At the foot of a sliding mast tube, a rope pulley turns between two 2 mm walls. Measured from the outside of the near wall, the walls lie at 0 to 2 and 58 to 60 mm. The near one has a 10.2 mm hole, the far one 8 mm. The pulley is 6 mm wide, with its middle at 6.5 mm and a dry bush of 10 mm bore.

Design its axle. The rope pulls the pulley upward with 1.8 kN. When the mast is down, the innermost tube stands on this axle as well: its walls come down at 13 to 15 and 55 to 57 mm, 5 mm above the axle's centre, with up to 0.9 kN in all.

Another tube passes 1 mm outside each wall, so nothing may stand out. With the mast down and lifted off its tripod, that tube is open beside the near hole. The axle must come out by hand tools when the rope is renewed, with access from below between the walls. Dust, no oil. One per lift, 3,000 a year.

One turned pin, 60 mm long, does both jobs and ends flush with both walls. It is S355 bright bar, zinc-plated.

The far end steps down to 7.9 mm for the last 2 mm. The shoulder stops against the far wall's inside, so the axle cannot travel on. At the near end a clip in an 8 mm groove sits just inside the wall and stops it coming back. A second clip on the pulley's other side keeps the pulley in its place, with 0.25 mm beside it. Both clips can be reached from below. With them off, the axle draws out through the bush and the 10.2 mm hole.

The journal is turned to 9.95 mm for the bush, and so is the rest of the bar up to the shoulder at 58 mm. All this length must pass through the bush's 10 mm bore when the axle goes in or out. Bar left at 10 mm would have no clearance there, even before the zinc, and could jam. The inner tube stands on the turned length, only 0.025 mm lower than asked.

The weakest section is the groove beyond the pulley. The far wall takes 170 N at 49 mm from it: 8.4 Nm on an 8 mm core is about 170 MPa, half of yield.

The part in OpenSCAD (millimetres):

```openscad
// Low axle.

$fn = 96;

AXLE_CLIP = [8, 16, 1];
PLAY = 0.25;  // beside a pivoting piece
MIDDLE = [60, 50];
SECTION_WALL = 2;
PULLEY = [44, 37, 6];
PULLEY_PLANE = 23.5;
AXLE_D = 9.95;  // up to the shoulder, as all of it passes through the pulley's 10 mm bush
AXLE_TIP = 7.9;
AXLE_GROOVE = [AXLE_CLIP[0], AXLE_CLIP[2] + 0.1];
AXLE_SEAT = PULLEY[2] + 2 * PLAY;
AXLE_END = MIDDLE[0] / 2 - PULLEY_PLANE - AXLE_SEAT / 2 - AXLE_GROOVE[1];

// Each step is [diameter, length], from the bottom up.
LOW_JOURNAL = [[AXLE_D, AXLE_END], AXLE_GROOVE, [AXLE_D, AXLE_SEAT], AXLE_GROOVE];
LOW_AXLE_STEPS = concat(LOW_JOURNAL, [
    [AXLE_D, MIDDLE[0] - SECTION_WALL - height(LOW_JOURNAL, len(LOW_JOURNAL))],
    [AXLE_TIP, SECTION_WALL]
]);
lead = 0.5;
tip_lead = 0.5;

// Height of the first n steps together.
function height(steps, n) = n == 0 ? 0 : height(steps, n - 1) + steps[n - 1][1];

module pin(steps, lead, tip_lead) {
    last = len(steps) - 1;
    top = height(steps, last + 1);

    rotate_extrude()
        polygon(concat(
            [[0, 0], [steps[0][0] / 2 - lead, 0]],
            [for (i = [0 : last], end = [0, 1])
                [steps[i][0] / 2,
                 height(steps, i + end)
                    + (i == 0 && end == 0 ? lead : 0)
                    - (i == last && end == 1 ? tip_lead : 0)]],
            [[steps[last][0] / 2 - tip_lead, top], [0, top]]
        ));
}

pin(LOW_AXLE_STEPS, lead, tip_lead);
```
